- Shoulder half of a palletizing robot's lower arm, 1,280 mm from shoulder to elbow.
- Datum: shoulder axis, x along the arm, z from its middle plane toward the reducer.
- Reducer: 290 mm output face at z = 115, with twelve M16 screws from its side.
- Upper half: a steel casting from x = 510, joined for good. There the box spans y −100 to 48 and z ±85. The shop can't stress-relieve, and its mill's travel is too short for the whole arm.
- Forward stop: a 100 mm buffer 250 mm from the axis, at −50° to the arm. 28 kN at rest, about 150 kN in a crash.
- Rear stop: a 70 mm buffer 228 mm from the axis, at z = 75.
- Four cables enter at x = 300 through the upper side, by a grommet of 90 x 76.
- Shoulder torque: 7.0 kN m, 17.5 peak. 60 a year.

Joining for good means a weld, so the part is cast steel, poured round two cores: one for the hub, one for the box.

The hub is 370 mm across. A 30 mm web takes the twelve M16 threads, and a 5 mm recess centres it on the reducer. From there a box with 12 mm walls narrows to the joint, its smallest section. Peak bending there is 17.5 x 770 / 1,280 = 10.5 kN m, about 40 MPa in a box of 148 x 170.

The joint has a 10 mm spigot, which locates the upper half and backs the root, and a 45° bevel for the weld. It lies 325 mm from the hub's rim. The hub is finished before welding, since the whole arm is too long for the mill; at that distance the weld's heat leaves its face true. Shrinkage can still tilt the elbow to the hub, and no later cut mends that, so the weld is laid in short runs on opposite sides.

The forward stop meets a solid lug, 100 mm wide, that runs out into the hub and the belly. A second lug, 44 mm thick, reaches out to 268 mm from the axis and covers the whole rear buffer.

CAD program (CadQuery, mm):

```python
"""Lower arm foot."""

import math
import cadquery as cq

LOWER_ANGLE = 67
DRAFT, STOCK, LEAD_IN = 2, 3, 1
REDUCER_OUTPUT, REDUCER_POSTS = 290, 105
HUB_DRAIN = (122, 240)
HUB_FACE, HUB_RECESS, HUB_WEB = 120, 5, 30  # lower arm and crank each run on the main bearings of their own reducer
FOOT_HUB = 185
SHOULDER_RANGE = [-51, 65]
OVERRUN = 0.5
MAIN_BUFFER = (100, 80, 20)
BELLY_STOP = (250, -50)
BELLY_LUG = 100
HEEL = (44, 268, 40, 110)
HEEL_FACE = 42
ZERO_PIN = 12
HUB_ZERO = 135
FOOT_WINDOW = (300, 45, 90, 76, 24)
FOOT_WALL = 12
LOWER_SEAM = 510
LOWER_FOOT = [(60, -160, 150, -15, 108, 24), (200, -122, 92, -15, 108, 24), (330, -105, 62, -85, 108, 24), (430, -100, 50, -85, 108, 24), (LOWER_SEAM, -100, 48, -85, 85, 24)]
SPIGOT = 10
SPIGOT_PLAY = 0.25
LAND = 1.5
LOWER_THROAT = 12
PLUG = 50  # core holes on the far side
FOOT_PLUG = (420, -25, -85)
SLOPE = math.tan(math.radians(DRAFT))


def polar(length, angle):
    return length * math.cos(math.radians(angle)), length * math.sin(math.radians(angle))


def outline(workplane, *points):
    """A closed wire through corners (x, y) or (x, y, radius)."""
    bends = []
    for before, at, after in zip(points[-1:] + points[:-1], points, points[1:] + points[:1]):
        corner = cq.Vector(at[0], at[1])
        if len(at) > 2:
            a = (corner - cq.Vector(before[0], before[1])).normalized()
            b = (cq.Vector(after[0], after[1]) - corner).normalized()
            half = a.getAngle(b) / 2
            back = at[2] * math.tan(half)
            middle = corner + (b - a).normalized() * (at[2] * (1 / math.cos(half) - 1))
            bends.append((corner - a * back, middle, corner + b * back))
        else:
            bends.append((corner,))
    workplane = workplane.moveTo(bends[0][0].x, bends[0][0].y)
    for k, bend in enumerate(bends):
        if k:
            workplane = workplane.lineTo(bend[0].x, bend[0].y)
        if len(bend) > 1:
            workplane = workplane.threePointArc(bend[1], bend[2])
    return workplane.close()


def oblong(width, height, r, at=(0, 0)):
    """The corners of a rounded rectangle."""
    return [(at[0] + i * width / 2, at[1] + j * height / 2, r) for i, j in ((-1, -1), (1, -1), (1, 1), (-1, 1))]


def spun(*points):
    """A body of revolution about z through corners (r, z) or (r, z, radius)."""
    return outline(cq.Workplane("XZ"), *points).revolve(360, (0, 0, 0), (0, 1, 0))


def slab(points, low, high, parting, edge):
    """A cast plate, drafted from the parting, with round edges."""
    upper, lower = [
        outline(cq.Workplane("XY"), *points).extrude(height, taper=DRAFT).faces(">Z").edges().fillet(edge)
        for height in (high - parting, parting - low)
    ]
    return upper.union(lower.mirror("XY")).translate((0, 0, parting))


def beam(rows, parting, wall=0):
    """A cast box section lofted along x through rows; with a wall, the core inside it."""
    wires = []
    for x, y0, y1, z0, z1, r in rows:
        y0, y1, z0, z1, r = y0 + wall, y1 - wall, z0 + wall, z1 - wall, max(r - wall, 6)
        up, down = SLOPE * (z1 - parting), SLOPE * (parting - z0)
        section = outline(
            cq.Workplane("YZ", origin=(x, 0, 0)),
            (y1, parting), (y1 - up, z1, r), (y0 + up, z1, r), (y0, parting), (y0 + down, z0, r), (y1 - down, z0, r),
        )
        wires.append(section.val())
    return cq.Workplane(obj=cq.Solid.makeLoft(wires, True))


def run_on(row, by):
    """The same section, further along: stock on an end, or a core print."""
    return (row[0] + by, *row[1:])


def narrowed(row, by):
    x, y0, y1, z0, z1, r = row
    return x, y0 + by, y1 - by, z0 + by, z1 - by, r - by


def rim(x, by=0):
    """The outline of the spigot, grown by so much all round."""
    _, y0, y1, z0, z1, r = narrowed(LOWER_FOOT[-1], LOWER_THROAT + SPIGOT_PLAY - by)
    return outline(cq.Workplane("YZ", origin=(x, 0, 0)), *oblong(y1 - y0, z1 - z0, r, ((y0 + y1) / 2, (z0 + z1) / 2)))


def radial(angle, *points):
    """A cutter for a hole in the hub's rim, level with the middle of its web, through (depth, r)."""
    level = HUB_FACE - HUB_RECESS - HUB_WEB / 2
    return (
        cq.Workplane("XZ", origin=(FOOT_HUB, 0, level))
        .polyline([(-depth, r) for depth, r in points])
        .close()
        .revolve(360, (0, 0, 0), (1, 0, 0))
        .rotate((0, 0, 0), (0, 0, 1), angle)
    )


parting, web, end = FOOT_WINDOW[1], HUB_FACE - HUB_RECESS - HUB_WEB, narrowed(LOWER_FOOT[-1], 5)

# hub, arm and the boss for the transport lock
low, high = -20, HUB_FACE + STOCK
foot = spun((0, low), (FOOT_HUB - SLOPE * (parting - low), low, 8), (FOOT_HUB, parting), (FOOT_HUB - SLOPE * (high - parting), high, 8), (0, high))
foot = foot.union(beam([*LOWER_FOOT, run_on(LOWER_FOOT[-1], SPIGOT + 8)], parting))
boss = spun((0, parting), (52, parting), (52 - SLOPE * (132 - parting), 132, 10), (0, 132))
foot = foot.union(boss.translate((305, -19, 0)))

heel = slab(oblong(HEEL[1] - 160, HEEL[0], 10, (HEEL[1] / 2 + 80, HEEL_FACE - HEEL[0] / 2)), *HEEL[2:], parting, 3)
foot = foot.union(heel.rotate((0, 0, 0), (0, 0, 1), 270 - LOWER_ANGLE - SHOULDER_RANGE[1] - OVERRUN))

reach = BELLY_STOP[0] + MAIN_BUFFER[0] / 2 + 2
lug = [polar(FOOT_HUB - 12, BELLY_STOP[1]), (*polar(reach, BELLY_STOP[1]), 6), (*polar(reach - 2, BELLY_STOP[1] + 4), 20), (262, -135, 200), (330, -100), (170, -60)]
foot = foot.union(slab(lug, parting - BELLY_LUG / 2, parting + BELLY_LUG / 2, parting, 4))  # solid; it meets the forward stop

# cores
hollow = spun((0, -60), (171, -60), (171, -21), (167, web, 10), (0, web))
room = beam([(140, -141, 118, -15, 108, 24), *LOWER_FOOT[1:-1], end, run_on(end, 80)], parting, FOOT_WALL)
room = room.cut(cq.Workplane("XY", origin=(0, 0, -100)).circle(FOOT_HUB).extrude(250))
core_hole = cq.Workplane("XY", origin=(*FOOT_PLUG[:2], -130)).circle(PLUG / 2).extrude(130)
cable_window = outline(cq.Workplane("XZ"), *oblong(*FOOT_WINDOW[2:], FOOT_WINDOW[:2])).extrude(-120)
foot = foot.cut(room).cut(core_hole).cut(cable_window).cut(hollow)

# the face that an arm reducer's output is screwed to, with its pilot
floor, pilot = HUB_FACE - HUB_RECESS, REDUCER_OUTPUT / 2
foot = foot.cut(spun((0, floor), (pilot, floor), (pilot, HUB_FACE - LEAD_IN), (pilot + LEAD_IN, HUB_FACE), (188, HUB_FACE), (188, HUB_FACE + 5.5), (0, HUB_FACE + 5.5)))

# four screws go through each of the three posts of an arm reducer's carrier
post_screws = []
for turn in (60, 180, 300):
    x, y = polar(REDUCER_POSTS, turn)
    for k in range(4):
        u, v = polar(19, turn + 45 + 90 * k)
        post_screws.append((x + u, y + v))
hub_floor = cq.Workplane("XY", origin=(0, 0, floor))
foot = foot.copyWorkplane(hub_floor).pushPoints(post_screws).hole(16, HUB_WEB + 1)

# grease outlet, with the seat of an O-ring, and its passage with M10 x 1 for a taper plug DIN 906
foot = foot.copyWorkplane(hub_floor).pushPoints([polar(*HUB_DRAIN)]).cboreHole(8, 16, 1.5, HUB_WEB / 2)
deep = FOOT_HUB - HUB_DRAIN[0] + 5
foot = foot.cut(radial(HUB_DRAIN[1], (0, 0), (0, 5), (14, 5), (14, 4.5), (deep, 4.5), (deep + 0.6 * 4.5, 0)))

# the hole that zeroes the hub
core = ZERO_PIN / 2 - 0.1
foot = foot.cut(radial(HUB_ZERO - LOWER_ANGLE, (0, 0), (0, ZERO_PIN / 2), (16, ZERO_PIN / 2), (16, core), (16 + 0.6 * core, 0)))

# the spigot, a narrow shoulder, and the weld's bevel of 45 degrees
bevel = 15
shoulder = cq.Workplane(obj=cq.Solid.makeLoft([rim(LOWER_SEAM - bevel - 1, LAND + bevel + 1).val(), rim(LOWER_SEAM, LAND).val()], True))
spigot = rim(LOWER_SEAM).extrude(SPIGOT).faces(">X").edges().chamfer(LEAD_IN)
waste = rim(LOWER_SEAM - bevel, LAND + bevel).extrude(50)
foot = foot.cut(waste.cut(shoulder).cut(spigot))

# M16 for the transport lock
lock = spun((0, -28 - 0.6 * 7), (7, -28), (7, -22), (8, -22), (8, 0), (0, 0))
foot = foot.cut(lock.translate((305, -19, 132)))

result = foot
```
